Each end of a hydraulic clamping beam swings through 29° on an eccentric, some 400 times a day, and needs a bearing there. The beam's arm is 40 mm thick with a bore of 85 mm; the hardened eccentric in it measures 74.95 mm and lets grease out through a 4 mm hole at the middle of the arm's thickness. A cylinder pushes with up to 102 kN at 360 mm behind the pivot against tools 229 mm in front of it, which loads the bearing with 102 × (1 + 360/229) = 262 kN vertically, while the fold adds 110 kN rearward: 284 kN together, at slow speed, in a workshop with dust and mill scale; the yearly need is 120.

High load, slow swinging and dirt call for a greased plain bearing. I choose aluminium bronze CuAl10, turned from tube. Its bearing length is 33 mm, the arm's 40 less groove and chamfers, so the pressure is 284 kN / (75 × 33 mm) = 115 MPa, which this bronze stands at such low speed.

The outside is 85.09 mm, 0.09 more than the arm's bore, so the bush stays put when pressed in. Pressing also closes its bore. That is why it is turned to 75.09 mm: it ends near 75.00 and leaves about 0.05 mm of play on the eccentric.

Grease arrives at one point only. A groove 5 mm wide and 1 mm deep, right over the outlet, carries it round the whole eccentric. A slight taper over the first 2 mm at each end of the outside guides the bush into the arm, and 1 mm chamfers in the bore admit the eccentric.

The part in build123d (millimetres):

```python
"""Pivot bush. Its bore closes to size as it is pressed into the arm; a groove spreads the grease round the eccentric."""

from build123d import *

UP = (0, 0, 1)
HOUSING_T = 40
GREASE_GROOVE_W = 5
ECCENTRIC_D = 75
BUSH_D = 85
BUSH_GRIP = 0.09
BUSH_GROOVE_D = ECCENTRIC_D + 2


def at(point, way=UP, across=None):
    """A place whose z points along way, and whose x along across."""
    return Plane(point, x_dir=across, z_dir=way).location


def outline(plane, corners):
    """A polygon on a plane; a third number rounds that corner."""
    points = [c[:2] for c in corners]
    clockwise = sum(a[0] * b[1] - a[1] * b[0] for a, b in zip(points, points[1:] + points[:1])) < 0
    with BuildSketch(plane) as shape:
        Polygon(*(points[::-1] if clockwise else points), align=None)
        for u, v, r in (c for c in corners if len(c) == 3):
            fillet(shape.vertices().sort_by_distance((u, v, 0))[0], r)
    return shape.sketch


def boss(d, places, way, length, mode=Mode.ADD):
    with Locations(*[at(p, way) for p in places]):
        Cylinder(d / 2, length, align=(Align.CENTER, Align.CENTER, Align.MIN), mode=mode)


def drill(d, places, way, depth):
    boss(d, places, way, depth, Mode.SUBTRACT)


def turn(profile, mode=Mode.ADD):
    """Revolves (radius, z) corners about z."""
    revolve(outline(Plane.XZ, profile), Axis.Z, mode=mode)


r, bore, length = (BUSH_D + BUSH_GRIP) / 2, (ECCENTRIC_D + BUSH_GRIP) / 2, HOUSING_T
with BuildPart() as p:
    turn([(bore + 1, 0), (r - 0.5, 0), (r, 2), (r, length - 2), (r - 0.5, length), (bore + 1, length), (bore, length - 1), (bore, 1)])
    drill(BUSH_GROOVE_D, [(0, 0, (length - GREASE_GROOVE_W) / 2)], UP, GREASE_GROOVE_W)

result = p.part
```
